- Floor plate of a plate stacker that docks to the front of a reader.
- Datum: x from the centre plane, y back from the reader's front face, z up from the bench; mm.
- Reader: its base plate ends at y = 14, top at z = 23. Its front has a recess for the stacker's rear, x = ±179 and back to y = 7. Two flat dock plates lie across both tops, with M5 screws into this part at x = ±140 and ±160, y = -10.
- Four columns stand on it, with M5 screws from below at x = ±86, y = -22 and -138. Together they bring down a payload of 120 N.
- Side sheets lie against x = ±175, with M4 screws at y = -28 and -144, z = 19.
- Front cover: M4 screws from below at x = ±120, y = -155.
- It stands on bought rubber feet, 15 high, with M5 screws; the reader supports its rear.
- Lab bench, wiped with ethanol. 200 a year.

Feet 15 mm high and a top at z = 23 leave 8 mm, so the part is routed from 8 mm 6061 plate and left bare. That also gives the M4 threads in its side edges 2 mm of metal above and below, so the side sheets need no brackets.

The plate covers x = ±175 and y = -164 to 4, which leaves 3 mm to the back of the recess and 10 mm to the reader's base. Two feet at x = ±150, y = -135 carry the front, and the dock plates carry the rear, also at ±150.

Each pair of columns then puts 60 N of payload 64 mm inside the supports: 3.8 N m. Across 157 mm of plate, less its holes, that is 2.3 MPa, and the middle sags by about 0.08 mm. Dock and foot holes are tapped M5; columns and front cover get clearance holes.

The model, in build123d:

```python
"""Stacker base. Its underside is at z = 0 here, which is 15 above the bench."""

from build123d import *

UP = (0, 0, 1)
RIGHT = (1, 0, 0)
BACK = (0, 1, 0)
SIDES, CUT = (-1, 1), Mode.SUBTRACT
PITCH = {2: 0.4, 3: 0.5, 4: 0.7, 5: 0.8, 8: 1}
CLEAR = {3: 3.4, 4: 4.5, 5: 5.5}


def grid(x, y, dx, dy):
    """The points dx and dy to each side of (x, y)."""
    return sorted({(x + i * dx, y + j * dy) for i in SIDES for j in SIDES})


PLATE = 8
BASE_TOP = 23
STACKER_FEET = grid(0, -135, 150, 0)
DOCKS, DOCK_HOLES = grid(0, 9, 150, 0), grid(0, 0, 10, 19)
DOCK_SCREWS = sorted(((x + u, y + v) for x, y in DOCKS for u, v in DOCK_HOLES), key=lambda p: -p[1])
DECK_X = 175
TABLE_TOP = 216
SEAT_X = 86
SEAT_Y = -80
SEATS = grid(0, SEAT_Y, SEAT_X, 0)
SIDE_SCREWS = {TABLE_TOP: (-54, -142), BASE_TOP: (-28, -144)}
FRONT_SCREWS = grid(0, -155, 120, 0)
GUIDE_Y = 58


def spots(points, level, way=UP):
    """Places on a face that looks along way, from their two other coordinates."""
    k = [abs(v) for v in way].index(1)
    return [Plane((*p[:k], level, *p[k:]), x_dir=BACK if k == 0 else RIGHT, z_dir=way).location for p in points]


def shifted(points, by):
    return [(x + by[0], y + by[1]) for x, y in points]


def outline(points):
    """A face through corners (x, y) or (x, y, radius)."""
    with BuildSketch(mode=Mode.PRIVATE) as sketch:
        turn = sum(a[0] * b[1] - a[1] * b[0] for a, b in zip(points, points[1:] + points[:1]))
        Polygon(*[p[:2] for p in (points if turn > 0 else points[::-1])], align=None)
        for x, y, radius in (p for p in points if len(p) == 3):
            fillet(sketch.vertices().sort_by_distance((x, y, 0))[0], radius)
    return sketch.face()


def prism(face, low, high, axis="Z", mode=Mode.ADD):
    """Extrudes a face or a list of corners between two levels of an axis."""
    face = outline(face) if isinstance(face, list) else face
    plane, way = {"X": (Plane.YZ.offset(low), RIGHT), "Y": (Plane.XZ.offset(-low), BACK), "Z": (Plane.XY.offset(low), UP)}[axis]
    extrude(plane * face, high - low, dir=way, mode=mode)


def block(x0, x1, y0, y1, z0, z1, mode=Mode.ADD, r=0):
    prism([(x, y, r)[:3 if r else 2] for x, y in ((x0, y0), (x1, y0), (x1, y1), (x0, y1))], z0, z1, mode=mode)


def rounds(places, d, depth, mode=Mode.ADD):
    """Cylinders that reach from each place into its face."""
    with Locations(*places):
        Cylinder(d / 2, depth, align=(Align.CENTER, Align.CENTER, Align.MAX), mode=mode)


def holes(places, d, depth):
    rounds(places, d, depth, CUT)


def taps(places, size, depth):
    """Blind threads, drilled three pitches deeper."""
    holes(places, size, depth)
    holes(places, size - PITCH[size], depth + 3 * PITCH[size])


def through(points, d, thickness=PLATE):
    holes(spots(points, thickness), d, thickness)


def side_taps(top):
    for s in SIDES:
        taps(spots([(y, PLATE / 2) for y in SIDE_SCREWS[top]], s * DECK_X, (s, 0, 0)), 4, 11)


def at_seats(points):
    return [p for seat in SEATS for p in shifted(points, seat)]


GUIDES = at_seats(grid(0, 0, 0, GUIDE_Y))

with BuildPart() as base:
    block(-DECK_X, DECK_X, -164, 4, 0, PLATE, r=8)
    through(STACKER_FEET + [p for p in DOCK_SCREWS if p[1] < 0], 5)
    through(GUIDES, CLEAR[5])
    through(FRONT_SCREWS, CLEAR[4])
    side_taps(BASE_TOP)

result = base.part
```
